Sixty a year, two per vehicle: the end closure of a camera housing that turns on fixed hollow shafts, 300 m under water (3.0 MPa).

Datum is the housing's end face, outward positive. The housing is 112 mm outside with a 96 mm bore, 21 deep, and has four M3 threads on a 104 circle, at 45° to the axes. The fixed shaft is 16 mm where it enters and carries a flange 36 across from +2 to +7. From -14 to -22 it carries a ball bearing, 28 outside. The sea pushes the shaft inward with 604 N, and the bearing must hand that to your part and stay dry. A plain bush, 18 outside and 5 long, guides the shaft near the outside.

Inside, four M3 pillars at (±20, 28) and (±36, -13) hold the camera chassis. A fixed plate stands at +7.

Everything here is round and must run true to one axis, so it is turned from 6061-T6 bar, from both sides.

A 95.9 mm spigot, 18 long, carries two 2.5 mm O-rings. The flange is 6 mm thick, which leaves 1 mm to the fixed plate. A recess 38 across lets the cap turn round the shaft's flange.

The hub reaches in to -25. From outside come the bush, two O-ring grooves in the bore, and then the bearing's seat, so the bearing lies behind the seals. A circlip groove inside the bearing takes the 604 N.

Round the hub a ring is milled out to save mass, leaving 12 mm of floor. As a plain disc of 96 mm it would see 1.25 × 3.0 × (48/12)² = 60 MPa. But the recess is wider than the 36 mm hub, so where they meet only 7 mm is left, from -6 to +1. A disc of 7 mm would see 1.25 × 3.0 × (48/7)² = 176 MPa, and the stiff hub can draw up to a quarter more bending to that neck: 220 MPa. Against the 240 MPa at which 6061-T6 yields it holds, but by a factor of only 1.1. That is too little for a housing at 300 m, so the milled ring must start at 50 across, not at 36. From its corner to the recess's there are then √(6² + 7²) = 9.2 mm, which see 1.25 × 1.25 × 3.0 × (48/9.2)² = 128 MPa, a factor of 1.9, for 31 g more. The pillars begin 31 mm from the axis and stay clear. Their blind threads sit in the 12 mm floor.

CAD program (CadQuery, mm):

```python
"""Camera cap."""

import math
import cadquery as cq

EDGE_BREAK = 0.3  # on cut edges that a hand meets
BREAK, LEAD = -EDGE_BREAK, -0.8
PITCH = {2: 0.4, 3: 0.5, 4: 0.7, 5: 0.8, 6: 1, 8: 1.25}  # ISO metric coarse
CLEAR = {2: 2.4, 3: 3.4, 4: 4.5, 5: 5.5, 6: 6.6, 8: 9}  # ISO 273 medium
GLAND = {1.5: (1.15, 2.15), 2: (1.55, 2.65), 2.5: (1.95, 3.3)}  # O-ring cord: depth and width of its groove


def gland(radius, start, cord, way=1, inside=False):
    """The corners of an O-ring groove, in the order of an outline that runs along way."""
    depth, width = GLAND[cord]
    floor = radius + depth if inside else radius - depth
    return [(radius, start), (floor, start), (floor, start + way * width), (radius, start + way * width)]


def circle_of(radius, count, first=0):
    return [(radius * math.cos(a), radius * math.sin(a)) for a in (math.radians(first + k * 360 / count) for k in range(count))]


CAMERA_R = 56
CAMERA_CAP_SCREWS, CAMERA_CAP_T, CAMERA_CAP_INSIDE = circle_of(52, 4, 45), 6, -18
TILT_BEARING, TILT_BEARING_END, TILT_SEALS, TILT_BUSH_FROM, CAMERA_HUB_R, CAMERA_HUB_END, CAP_POCKET_R, CAP_POCKET_FLOOR = -14, -22, (-5.8, -9.8), -4.5, 18, -25, 42.5, -6
CAMERA_CAP = [(13.99, CAMERA_HUB_END, BREAK), (CAMERA_HUB_R, CAMERA_HUB_END, BREAK), (CAMERA_HUB_R, CAMERA_CAP_INSIDE), (47.95, CAMERA_CAP_INSIDE, LEAD),
              *gland(47.95, -14, 2.5), *gland(47.95, -7, 2.5), (47.95, 0), (CAMERA_R, 0, BREAK),
              (CAMERA_R, CAMERA_CAP_T, BREAK), (19, CAMERA_CAP_T, BREAK), (19, 1), (9, 1, BREAK), (9, TILT_BUSH_FROM), (8.08, TILT_BUSH_FROM),
              *gland(8.08, TILT_SEALS[0], 2, -1, True), *gland(8.08, TILT_SEALS[1], 2, -1, True), (8.08, TILT_BEARING + 0.5), (12, TILT_BEARING + 0.5), (12, TILT_BEARING), (13.99, TILT_BEARING),
              (13.99, TILT_BEARING_END), (14.7, TILT_BEARING_END), (14.7, TILT_BEARING_END - 1.3), (13.99, TILT_BEARING_END - 1.3)]
STANDOFFS = [(20, 28), (-20, 28), (36, -13), (-36, -13)]


def outline(corners):
    """The points of the outline, chamfered where a corner has a (negative) size."""
    points = []
    for i, (u, v, *size) in enumerate(corners):
        if not size:
            points.append((u, v))
            continue
        for near in (corners[i - 1], corners[(i + 1) % len(corners)]):
            du, dv = near[0] - u, near[1] - v
            t = -size[0] / math.hypot(du, dv)
            points.append((u + t * du, v + t * dv))
    return points


def turned(corners):
    return cq.Workplane("XZ").polyline(outline(corners)).close().revolve(360, (0, 0, 0), (0, 1, 0))


def tap(d, depth):
    """Blind tapped hole; the tap drill goes three pitches deeper."""
    core, floor = (d - PITCH[d]) / 2, depth + 3 * PITCH[d]
    return turned([(0, 0), (d / 2, 0), (d / 2, depth), (core, depth), (core, floor), (0, floor + core * math.tan(math.radians(20)))])


cap = turned(CAMERA_CAP)

# Through holes for ISO 10642 heads
cap = (
    cap.copyWorkplane(cq.Workplane("XY", origin=(0, 0, CAMERA_CAP_T)))
    .pushPoints(CAMERA_CAP_SCREWS)
    .cskHole(CLEAR[3], 2 * 1.12 * 3, 90)
)

pocket = (
    cq.Workplane("XY", origin=(0, 0, CAMERA_CAP_INSIDE))
    .circle(CAP_POCKET_R)
    .circle(CAMERA_HUB_R)
    .extrude(CAP_POCKET_FLOOR - CAMERA_CAP_INSIDE)
)
cap = cap.cut(pocket)

standoff_hole = tap(3, 7)
for x, y in STANDOFFS:
    cap = cap.cut(standoff_hole.translate((x, y, CAP_POCKET_FLOOR)))

result = cap
```
